Where a robot's forearm rolls, a second bearing has to support it ahead of the reducer, and this part houses that bearing and clamps the reducer to the elbow. Distances run forward from the elbow's front face. The reducer has a 95 mm flange up to 8 mm and a 74 mm body up to 16 mm, and the middle of its own bearing lies at 6 mm; the face has twelve M4 threads on an 85 mm circle from 15°. Inside turns a shaft of 66 mm diameter from 17 to 25 mm, 60 mm up to 44 mm, then 55 mm, which carries a 55 × 72 × 9 bearing against that shoulder and an 8 mm wide seal of the same diameters. The forearm's neck begins at 67 mm, 72 mm in diameter up to 70 mm and 76 mm beyond, with a 3 mm notch along it that stands at 0° when the roll is at zero. The steady bending moment is about 75 N·m, dust is heavy, a mark for zero is wanted, and 300 are made yearly.

Everything here is concentric, so the collar is turned from 6061 tube, 100 mm outside.

A 95 mm bore fits over the reducer's flange and centres the collar on it. Its shoulder lands on the flange at 8 mm while the rim stays 0.5 mm off the elbow, so the screws really clamp the reducer. The bore then narrows to 76 and 68 mm, clear of the body and the shaft, and ends in the 72 mm seat for bearing and seal from 44 to 65 mm.

The bearing's middle lies about 42 mm ahead of the reducer's own. If the pair takes the whole 75 N·m, that is 75 / 0.042 = 1.8 kN.

Twelve holes run the length of the wall, with 4.2 mm of metal to the bearing seat. The heads on the front leave 3 mm round the neck's tip and end 1 mm before it thickens. A 3 mm notch between two of them marks zero.

The part in CadQuery (millimetres):

```python
"""Collar."""

import cadquery as cq

CLEAR = {3: 3.4, 4: 4.5, 5: 5.5, 6: 6.6, 8: 9, 10: 11, 12: 13.5}
LEAD = 0.5  # lead-in chamfer
GRIP = 0.02
NOTCH = 3  # zero notches, here and in the forearm's neck: at zero a pin of this size lies in both
COLLAR_D, COLLAR_L = 100, 65
ROLL_OD = 95
ROLL_FLANGE = 8
ROLL_PCD = 85
ROLL_BODY = 74
ROLL_HIGH = 19
ROLL_BEARING_AT = 25
STEM_D = 76
B_6811 = (55, 72, 9)

ROLL_BEARING = ROLL_HIGH + ROLL_BEARING_AT
START = 0.5

outer = COLLAR_D / 2
flange = ROLL_OD / 2
body = (ROLL_BODY + 2) / 2
shoulder = (B_6811[1] - 4) / 2
seat = (B_6811[1] - GRIP) / 2

outside = [
    (outer - LEAD, START),
    (outer, START + LEAD),
    (outer, COLLAR_L - LEAD),
    (outer - LEAD, COLLAR_L),
]
inside = [
    (flange + LEAD, START),
    (flange, START + LEAD),
    (flange, ROLL_FLANGE),
    (body + LEAD, ROLL_FLANGE),
    (body, ROLL_FLANGE + LEAD),
    (body, ROLL_HIGH - 2),
    (shoulder + LEAD, ROLL_HIGH - 2),
    (shoulder, ROLL_HIGH - 2 + LEAD),
    (shoulder, ROLL_BEARING - LEAD),
    (shoulder + LEAD, ROLL_BEARING),
    (seat, ROLL_BEARING),
    (seat, COLLAR_L - LEAD),
    (seat + LEAD, COLLAR_L),
]

collar = (
    cq.Workplane("XZ")
    .polyline(outside + inside[::-1])
    .close()
    .revolve(360, (0, 0, 0), (0, 1, 0))
)

screws = (
    cq.Workplane("XY", origin=(0, 0, COLLAR_L))
    .polarArray(ROLL_PCD / 2, 15, 360, 12)
    .circle(CLEAR[4] / 2)
    .extrude(-(COLLAR_L - ROLL_FLANGE))
)

# A zero notch that runs outward from start.
notch_start = STEM_D / 2 + 1
notch_end = notch_start + 12 + NOTCH / 2
notch_depth = 2.5
zero_notch = (
    cq.Workplane("XY", origin=((notch_start + notch_end) / 2, 0, COLLAR_L - notch_depth))
    .slot2D(notch_end - notch_start, NOTCH)
    .extrude(notch_depth + 1)
)

result = collar.cut(screws).cut(zero_notch)
```
